Each rotor arm of a 0.75 kg aircraft ends in a flat pad with the motor on top. This part goes under the pad, takes hard landings on grass and guards the pad's edge.

Datum: motor axis and the pad's underside, u towards the body, mm.

- The pad is 6 thick. Half its outline: (10, 6.5), (7.5, 9.5), (−7, 9.5), (−20.5, 2.6), corners R1.5.
- A window in it runs from u = −9.5 to −16.5, narrowing from 5.2 to 1.0 wide.
- Beams leave the pad beyond u = 4.5.
- Four M3 screws at 45° on a 16 circle come from below. Round each, a metal bush head 5.5 wide and 2.5 high stands under the pad, then a 7 mm washer.
- The screws must also press this part against the pad, without relying on it for their tightness.
- The ground is 8.5 below the pad.
- 6,000 a year.

Landings call for something that gives and springs back, so I mould it in TPU.

The floor is 3 mm thick against bush heads of 2.5 mm. The washers therefore squeeze it by 0.5 mm before they meet the metal. The screws stay tight on the bushes, and the squeezed floor keeps pressing on the pad.

A rim 1.3 mm thick rises 5.5 mm round the pad with 0.15 mm of play, and takes side knocks. It stops where the beams leave. A tapered plug fills the pad's window and helps to locate the foot. Below the floor, a 1.5 mm skirt runs round the outer pair of washers.

The craft stands on a keel that tapers from 22 × 4 mm at the floor to 8 × 3 mm at the ground. It runs between the screw holes, so a driver reaches all four. Rim and skirt have 1° of draft outside, and the mould parts at the floor's top.

CAD program (build123d, mm):

```python
"""Foot. A sole under the motor pad, with a guard round it; z = 0 is the arm's underside."""

from build123d import *

BOTTOM_Z, BOTTOM_T = 6, 2.5
ARM_Z = BOTTOM_Z + BOTTOM_T
DRAFT = 1
MOTOR_PAD = [(10, -6.5), (7.5, -9.5), (-7, -9.5), (-20.5, -2.6)]
PAD_WINDOW = [(-9.5, -2.6), (-16.5, -0.5)]
MOTOR_PCD = 16
FOOT_WALL, FOOT_FLOOR, FOOT_RIM, FOOT_SKIRT, FOOT_PLAY = 1.3, 3, 5.5, 1.5, 0.15
BUSH_COLLAR_D = 5.5
FOOT_OPEN_X = 4.5  # rim and skirt end where the brace leaves the pad
KEEL_W, KEEL_TOP, KEEL_SOLE = 4, (-18, 4), (-9, -1)  # the skid under each foot


def whole(half):
    """A symmetric outline from its left half."""
    return [*half, *[(x, -y) for x, y in reversed(half) if y]]


def outline(points, radius=0):
    with BuildSketch(mode=Mode.PRIVATE) as sketch:
        with BuildLine():
            area = sum(a[0] * b[1] - a[1] * b[0] for a, b in zip(points, [*points[1:], points[0]]))
            Polyline(*(points if area > 0 else points[::-1]), close=True)
        make_face()
        if radius:
            fillet(sketch.vertices(), radius)
    return sketch.sketch


def grown(sketch, amount):
    return Face(sketch.face().outer_wire().offset_2d(amount, kind=Kind.INTERSECTION))


MOTOR_SCREWS = [Vector(MOTOR_PCD / 2, 0).rotate(Axis.Z, 45 + 90 * k) for k in range(4)]

pad = grown(outline(whole(MOTOR_PAD), 1.5), FOOT_PLAY)
rim = grown(pad, FOOT_WALL)
with BuildPart() as foot:
    extrude(rim, amount=FOOT_RIM, dir=(0, 0, 1), taper=DRAFT)
    extrude(rim, amount=FOOT_FLOOR + FOOT_SKIRT, dir=(0, 0, -1), taper=DRAFT)
    extrude(pad, amount=FOOT_RIM, dir=(0, 0, 1), taper=-DRAFT, mode=Mode.SUBTRACT)
    extrude(Pos(0, 0, -FOOT_FLOOR) * grown(pad, -0.1), amount=FOOT_SKIRT, dir=(0, 0, -1), mode=Mode.SUBTRACT)
    with BuildSketch(Plane.XZ):
        low = -FOOT_FLOOR - FOOT_SKIRT
        add(outline([(FOOT_OPEN_X, 0), (FOOT_OPEN_X - 2, low), (15, low), (15, FOOT_RIM), (FOOT_OPEN_X - 2, FOOT_RIM)]))
    extrude(amount=15, both=True, mode=Mode.SUBTRACT)
    extrude(grown(pad, 0.1), amount=FOOT_FLOOR, dir=(0, 0, -1), taper=DRAFT)
    extrude(grown(outline(whole(PAD_WINDOW), 0.4), -FOOT_PLAY), amount=FOOT_RIM, dir=(0, 0, 1), taper=DRAFT)
    for (x0, x1), z, width in ((KEEL_TOP, -FOOT_FLOOR, KEEL_W), (KEEL_SOLE, -ARM_Z, KEEL_W - 1)):
        with BuildSketch(Plane.XY.offset(z)):
            with Locations(((x0 + x1) / 2, 0)):
                Rectangle(x1 - x0, width)
    loft()
    with Locations(*MOTOR_SCREWS):
        Hole(BUSH_COLLAR_D / 2)

result = foot.part
```
